On an underwater vehicle for schools, the tether's moulded root, 18 mm thick and 21 mm long, lies in a jaw that is open below, and this part shuts it. Taking the tether's axis at the jaw's mouth as datum, the jaw's flat underside is 7 mm below and 27 mm wide, with M3 inserts 10 mm in from the mouth and 13.5 mm to either side, in ears 9 mm wide. When a pupil jerks the tether upward with 200 N, about 30 mm outside the mouth, the root levers down on the part with some 300 N; it lives in fresh and sea water, comes off whenever a tether is changed, and is made 150 times a year.

A small block with a round trough is quickly sintered from PA12, standing so that the trough is upright.

It covers the jaw's 21 x 27 mm underside, with two ears for the screws. The trough has a radius of 8.9 mm about the tether's axis, so it nips the 18 mm root by 0.2 mm on the diameter and stops it from working loose.

Thickness follows from the levering load. The block is 8 mm thick, and the trough takes 1.9 mm, which leaves 6.1 mm. With 300 N midway between screws 27 mm apart, the moment is 2,025 N mm on 130 mm³, or 16 MPa, a third of what PA12 bears. The load acts near the inner end, so the true stress is higher and needs a test. The screw heads sit in counterbores 2 mm deep, and the lower edges are chamfered by 0.5 mm.

CAD program (build123d, mm):

```python
"""Clamp cap. Shuts the jaw from below. Drawn as it stands at the vehicle's stern: the tether's axis meets the jaw's mouth at (215, 0, 51), x points out of the mouth and z up"""

from build123d import *

OUTLINE = (97, 81, 146)
HALF_L, HALF_W = OUTLINE[:2]
CLEAR3 = 3.4
END_X = 174
DUCT_R = 41
TETHER_Z = 51
TETHER_OUT = END_X + DUCT_R
STIFFENER = [(0, 18), (40, 11), (70, 9)]  # length from the clamp's mouth, diameter: pulled square with up to 200 N, the tether bends to R28 at the least
GRIP_L = 21
GRIP_NIP = 0.2
CLAMP_FOOT_T = 7
CLAMP_ARM = [(HALF_L + CLAMP_FOOT_T, 26, 28, 67, 3), (133, 20, 29, 63, 6), (160, 20, 31, 63, 6), (178, 26, 33, 63, 6), (TETHER_OUT, 27, 38, 63, 6)]  # x, width, bottom, top, edge radius
CAP_Z = 44
CAP_THICK = 8
CAP_SCREW_XY = (205, 13.5)
CAP_SINK = 2
EAR_D = 9
BOTH = (1, -1)


def facing(at, out):
    """A place on a face: its z points out of the face, its x is level."""
    return Location(Plane(at, x_dir=(-out[1], out[0], 0) if out[0] or out[1] else (1, 0, 0), z_dir=out))


def below(x, y, z):
    return facing((x, y, z), (0, 0, -1))


def cap_screws(z):
    return [below(CAP_SCREW_XY[0], s * CAP_SCREW_XY[1], z) for s in BOTH]


GRIP = Pos(TETHER_OUT, 0, TETHER_Z)

with BuildPart() as cap:
    with BuildSketch(Plane.XY.offset(CAP_Z)):
        with Locations((TETHER_OUT - GRIP_L / 2, 0)):
            RectangleRounded(GRIP_L, CLAMP_ARM[-1][1], 2)
        with Locations((CAP_SCREW_XY[0], 0)):
            SlotCenterToCenter(2 * CAP_SCREW_XY[1], EAR_D, rotation=90)
    extrude(amount=-CAP_THICK)
    chamfer(cap.faces().sort_by(Axis.Z)[0].edges(), 0.5)
    with Locations(GRIP):
        Cylinder((STIFFENER[0][1] - GRIP_NIP) / 2, 3 * GRIP_L, rotation=(0, 90, 0), mode=Mode.SUBTRACT)
    with Locations(*cap_screws(CAP_Z - CAP_THICK)):
        CounterBoreHole(CLEAR3 / 2, 3.1, CAP_SINK, CAP_THICK)

result = cap.part
```
